This blade turns the heat of an overload into the push that trips a 200 A breaker. Heights Z are from the case's back, Y from its middle, in mm.

- It is fixed to an upright heater strip, 18 wide and flat from Z 13 to 25, by two 3 mm rivets at Y ±4, Z 18.5.
- The heater reaches an estimated 150 °C at the trip; the blade is set at 20 °C.
- At Z 65, Y 0, it carries an M3 calibration screw clamped by two nuts, 5.5 across flats.
- When warm, the screw must move away from the heater: 1.6 to reach a trip bar, then an estimated 0.95 to turn it. Allow 0.4 for the blade's own give.
- Between Z 41 and 60 it bends through a gap 11.6 wide between two fingers of an armature.
- Each breaker has one, and 50,000 breakers are built a year.

The screw needs 1.6 + 0.95 + 0.4 = 2.95 mm of travel from heat alone. A strip 1 mm thick, free for about 40 mm above the heater's flat, would bend roughly 0.000014 × 40² × 130 / 1 = 2.9 mm if all of it were at 150 °C. But it is heated only through its foot and cools toward the tip. At an estimated mean rise of 100 K it bends 0.000014 × 40² × 100 / 1 = 2.2 mm. That is 0.7 mm short, so the screw's adjustable gap must be set near 0.9 mm instead of 1.6; the trip point is to be tested. A thicker strip would bend less, in proportion.

The blade is blanked and pierced from bonded strip. The side that expands more lies against the heater, so the tip moves away from it.

The foot is as wide as the heater, 18 mm, to take up heat over the whole width. Above it the blade tapers from 12 to 8 mm. The bending moment from the screw's push falls toward the tip, so less width is needed there, and the blade passes between the armature's fingers. Beside the screw's 3.1 mm hole, 2.7 mm remains on each side.

CAD program (CadQuery, mm):

```python
"""Bimetal. Its foot is riveted to the heater; the tapered blade carries the calibration screw, and bends toward the trip bar when warm.

Drawn flat: X here is the brief's Y, Y is its height Z, and the face at Z 0 lies against the heater."""

import cadquery as cq

BIMETAL_T = 1
BIMETAL_W = 18
BIMETAL_ENDS = (13, 69)
RIVET_Z = 18.5
RIVET_Y = 4
RIVET_HOLE = 3.1
CALIBRATION_Z = 65


def mirrored(half):
    """The corners of a right half, followed by those of the left."""
    return half + [(-x, y) for x, y in reversed(half)]


low, high = BIMETAL_ENDS
bimetal = (
    cq.Workplane("XY")
    .polyline(mirrored([(BIMETAL_W / 2, low), (BIMETAL_W / 2, RIVET_Z + 5), (6, RIVET_Z + 15), (4, high)]))
    .close()
    .extrude(BIMETAL_T)
    .edges("|Z")
    .fillet(1)
    .faces(">Z")
    .workplane(origin=(0, 0, 0))
    .pushPoints([(RIVET_Y, RIVET_Z), (-RIVET_Y, RIVET_Z), (0, CALIBRATION_Z)])
    .hole(RIVET_HOLE)
)

result = bimetal
```
